This part holds a spindle motor's stator core and lets water cool it. Datum: the shoulder at the front of the motor housing's bore, counting backward.

- Housing bore: 46 across from 0 to 9, 47 to 39.5, 48 to its open end at 55.
- Core: 42 r6 across, which is 42.034 to 42.050, 40 long, starting at 11. It must not turn or slip.
- Water, 2 l/min at 0.3 MPa, enters and leaves through pockets at 9.5 to 15.5, on the two lower sides, 45° from the bottom. It must go over the top, with no short cut below.
- Weep holes in the bottom at 1 and 40 must catch any leak before it reaches the winding.
- Motor leads rise through a 6 wide duct, 5 to the right of the top as seen from the rear, from 42 to the open end.
- Spent air enters at the front, at the left side as seen from the rear, through a 4 mm drilling, and must reach the motor room.
- An M4 set screw bears on it at 46, from the side.
- 1,500 a year.

Water that must go over the top needs a stop at the bottom. A disc cutter mills the channel, 24 wide, round the jacket and leaves a dam about 10 mm wide. The channel is 1.3 deep to the housing, or 31 mm², so 2 l/min moves at about 1.1 m/s. The wall left over the core is 1.2 mm.

The jacket is turned from stainless 303 bar, which stands the water. Its bore, 42 H7, shrinks onto the core with 0.009 to 0.050 mm of interference. The core stops against a 40 mm mouth, and metal contact carries the heat across.

Outside it follows the housing's three steps with 0.1 mm of play. Neither O-ring is then dragged over a cross hole. The rear step stops 1 mm short of the housing's, and the nose has a 0.8 mm chamfer. These two rings of space lead seepage to the weep holes.

A slot, open to the rear, passes the leads, and a notch in the nose lets the spent air in.

The model, in build123d:

```python
"""Coolant jacket. Water goes over the top from pocket to pocket: a dam stands at the bottom. The nose's chamfer and the rear step gather seepage.

z points forward, and the shoulder in the housing's bore lies at z = -30; y is up, and the spent air enters on the +x side.
"""

import math
from build123d import *

EDGE = 0.3  # broken edges
PLAY = 0.1
GROOVE_W, GROOVE_DEPTH, LEAD_IN = 2.1, 1.2, 15  # for O-rings of cord 1.5 in a bore
BODY = 64
HALF = BODY / 2
MOTOR_L = 85
REAR_VENT = 0
REAR_VENT_R = 23.5
JACKET_NOTCH = (5, 2)
STUB_L = 30
JACKET_FRONT, JACKET_REAR, JACKET_MOUTH, JACKET_EDGE = -STUB_L, 0.2 - MOTOR_L, 40, 0.8
CHANNEL_Z, CHANNEL_D, CHANNEL_END_R, DAM, DAM_ANGLE, DAM_RAMP = (-63, -39), 44.4, 16, 270, 24, 1.5
ENTRY_D = 48
JACKET_D = 47
JACKET_NOSE_D = 46
JACKET_STEP_Z = -70.5
JACKET_GROOVES = ((JACKET_D, -65.5), (JACKET_NOSE_D, -34.5))
STATOR_D = 42
STATOR_L = 40
STATOR_REAR = -81
MAGNET_FRONT = STATOR_REAR + STATOR_L
LEAD_X = -5
LEAD_W = 6
LEAD_L = 13
LEAD_Z = LEAD_L - MOTOR_L - LEAD_W / 2  # centre of the end of the jacket's slot, which lies under the duct
DOWN = (Align.CENTER, Align.CENTER, Align.MAX)
TOP = Plane((0, HALF, 0), x_dir=(0, 0, 1), z_dir=(0, 1, 0))  # x along the spindle, y across


def polar(r, angle, z=0):
    return r * math.cos(math.radians(angle)), r * math.sin(math.radians(angle)), z


def rear_face(z=0):
    return Plane((0, 0, z), x_dir=(1, 0, 0), z_dir=(0, 0, -1))


def sink(d, depth):
    Cylinder(d / 2, depth, align=DOWN, mode=Mode.SUBTRACT)


def funnel(wide, narrow, angle):
    """A lead-in at this angle to the axis."""
    Cone(narrow / 2, wide / 2, (wide - narrow) / 2 / math.tan(math.radians(angle)), align=DOWN, mode=Mode.SUBTRACT)


def band(z, width):
    return z - width / 2, z + width / 2


def groove(root, start, end):
    """The room of a groove round the axis."""
    with BuildSketch(Plane.XY.offset(start)) as ring:
        Circle(root)
        Circle(root / 2, mode=Mode.SUBTRACT)
    return extrude(ring.sketch, end - start, mode=Mode.PRIVATE)


def rims(piece, *ends):
    """The outer edges of a piece's first (0) and last (-1) faces along z."""
    return [edge for end in ends for edge in piece.faces().sort_by(Axis.Z)[end].outer_wire().edges()]


steps = [(ENTRY_D, JACKET_REAR, JACKET_STEP_Z), (JACKET_D, JACKET_STEP_Z, CHANNEL_Z[1] - DAM_RAMP), (JACKET_NOSE_D, CHANNEL_Z[1], JACKET_FRONT)]
with BuildPart() as jacket:
    with BuildSketch(Plane.XZ):
        Polygon((0, JACKET_REAR), *[((d - PLAY) / 2, z) for d, *ends in steps for z in ends], (0, JACKET_FRONT), align=None)
    revolve(axis=Axis.Z)
    chamfer(rims(jacket, 0), EDGE)
    chamfer(rims(jacket, -1), JACKET_EDGE)
    Hole(JACKET_MOUTH / 2)
    with Locations(rear_face(JACKET_REAR)):
        sink(STATOR_D, MAGNET_FRONT - JACKET_REAR)
        funnel(STATOR_D + 2 * EDGE, STATOR_D, LEAD_IN)
    add([groove(bore - 2 * GROOVE_DEPTH, *band(z, GROOVE_W)) for bore, z in JACKET_GROOVES], mode=Mode.SUBTRACT)
    with BuildSketch(Plane.XY.offset(CHANNEL_Z[0])):
        with Locations([polar(CHANNEL_D / 2 + CHANNEL_END_R, DAM + side * DAM_ANGLE) for side in (-1, 1)]):
            Circle(CHANNEL_END_R)
        Polygon((0, 0), *[polar(BODY, DAM + a)[:2] for a in (DAM_ANGLE, 90, 180, 270, -DAM_ANGLE)], align=None)
        Circle(CHANNEL_D / 2, mode=Mode.SUBTRACT)
    extrude(amount=CHANNEL_Z[1] - CHANNEL_Z[0], mode=Mode.SUBTRACT)
    with BuildSketch(TOP):
        SlotCenterPoint((JACKET_REAR, LEAD_X), (LEAD_Z, LEAD_X), LEAD_W)  # the leads rise here, over the core
    extrude(amount=-HALF, mode=Mode.SUBTRACT)
    with Locations(polar(REAR_VENT_R, REAR_VENT, JACKET_FRONT)):
        Box(REAR_VENT_R, *JACKET_NOTCH, align=DOWN, mode=Mode.SUBTRACT)

result = jacket.part
```
